Each of two cordless drills lies on its side on a robot's plywood baseplate and drives a wheel. Its round nose, 52 mm in diameter, needs a support that sets its axis 33 mm above the plate. A 9 mm wide hose clip goes over the nose and down through two slots in the plate, whose inner edges are 26 mm each side of the axis; it pulls the drill onto the support.

The support is centred under the clip, and the nose ends 9 mm beyond the clip's middle. Something else holds the drill against turning. A hard landing puts about 200 N down through each nose. The robot fights indoors, and one machine a year needs two supports.

This support only has to locate a cylinder and take load downwards, so a small plywood block glued to the plate is enough. A round seat of 26 mm radius, centred 33 mm up, matches the nose and leaves 7 mm of wood at its lowest point.

The block is 16 mm high. There the seat is 39 mm wide and wraps about 98 degrees of the nose, which stops it rolling sideways while the clip is tightened. The 50 mm width leaves a land of 5 mm beside the seat and stays 1 mm inside the clip's slots.

Centred under the clip, the 18 mm board ends level with the nose. Under 200 N the seat sees 200 / (39 × 18) = 0.3 MPa. The whole profile is routed in one pass with the board lying on its face.

The part in CadQuery (millimetres):

```python
"""Drill saddle."""

import cadquery as cq

PLATE_T, PLATE_Z = 6, 36  # quarter-inch plywood in the 6 mm stock size
TOP = PLATE_Z + PLATE_T
WHEEL_D = 150
AXLE_Z = WHEEL_D / 2
DRILL_D = 52
SADDLE_W, SADDLE_H, PLY_T = 50, 16, 18


def seat_block(width, height, thickness, centre, radius):
    """A board on edge with a round seat in its top."""
    board = cq.Workplane("XY").box(width, thickness, height, centered=(True, True, False))
    seat = cq.Workplane("XZ").moveTo(0, centre).circle(radius).extrude(thickness, both=True)
    return board.cut(seat)


saddle = seat_block(SADDLE_W, SADDLE_H, PLY_T, AXLE_Z - TOP, DRILL_D / 2)

result = saddle
```
